- Role: the through shaft of a conveyor roller that lifts foam balls on a robot.
- Datum: the roller's mid-length, at 0; both ends alike unless stated.
- The roller's two end plugs have hexagon bores, 13.06 mm across flats, and slide on from the ends. The shorter plug's hub ends at 194 mm, the longer one's (on one roller only) at 223 mm; set screws hold both.
- Bearings: 12 x 28 x 8 mm, pressed on the shaft, inner faces at 231.55 mm. They float 0.75 mm each way in their blocks.
- The blocks' bores beyond the bearings are open, 24 mm wide, up to posts at 242.3 mm.
- Load: 300 N at each bearing from belt tension. Drive torque goes straight into the roller.
- Speed: up to 1,570 rpm, both ways.
- Two a year. The robot is close to its mass limit.

The plugs settle the section: 13 mm hexagon bar, used as drawn over 463.1 mm, so only the ends need machining. It is sawn, then a journal 8 mm long is turned at each end to 12.01 mm, a light press in the bearing. The hexagon's shoulders stop the bearings at 231.55 mm.

Bending is worst where the shorter plug ends. The lever to the middle of the bearing is 41.5 mm, so 300 x 41.5/229 = 54 MPa. At the journal's shoulder, 4 mm from the load, it is only 7 MPa.

Those stresses allow a light metal. In 7075-T6 the shaft weighs about 0.2 kg; steel would weigh 0.55 kg, and there are two. The hexagon's corners are chamfered at both shoulders, which leads the plugs on and leaves a clean face for the bearing.

The model, in FreeCAD:

```python
"""Roller shaft."""

import math
import FreeCAD as App
import Part
from FreeCAD import Vector

TUBE = 25.4
HEX = 13
BREAK = 0.5  # chamfer on turned edges
ROLLER_BEARING = (12, 28, 8)
JOURNAL = 12
JOURNAL_PRESS = 0.01
POST_Y = 255
POST_IN = POST_Y - TUBE / 2
ROLLER_FLOAT = 0.75  # at each bearing: it takes up the welded frame's width
BLOCK_T = 10


def cos(a): return math.cos(math.radians(a))


BLOCK_Y = POST_IN - BLOCK_T
ROLLER_SPAN = BLOCK_Y - ROLLER_FLOAT


def turned(outside):
    """Solid of revolution about Z, from (radius, height) points along its outside."""
    points = [(0, outside[0][1]), *outside, (0, outside[-1][1])]
    wire = Part.makePolygon([Vector(0, r, z) for r, z in points + points[:1]])
    return Part.Face(wire).revolve(Vector(0, 0, 0), Vector(0, 0, 1), 360)


def hexagon(across_flats, z=0):
    r = across_flats / 2 / cos(30)
    corners = [Vector(r * cos(60 * i), r * math.sin(math.radians(60 * i)), z) for i in range(6)]
    return Part.Face(Part.makePolygon(corners + corners[:1]))


def shaft_outside(before, length, after):
    """The two journals, and a chamfer on the hexagon's corners at each shoulder."""
    journal, corner = (JOURNAL + JOURNAL_PRESS) / 2, HEX / 2 / cos(30)
    shoulder = [(journal, 0), (corner - BREAK, 0), (corner + BREAK, 2 * BREAK)]
    return [
        (journal - BREAK, -before),
        (journal, -before + BREAK),
        *shoulder,
        *((r, length - z) for r, z in shoulder[::-1]),
        (journal, length + after - BREAK),
        (journal - BREAK, length + after),
    ]


# lengths; z = 0 where the hexagon starts
before = after = ROLLER_BEARING[2]
length = 2 * ROLLER_SPAN

bar = hexagon(HEX, -before).extrude(Vector(0, 0, before + length + after))
result = turned(shaft_outside(before, length, after)).common(bar)
Part.show(result)
```
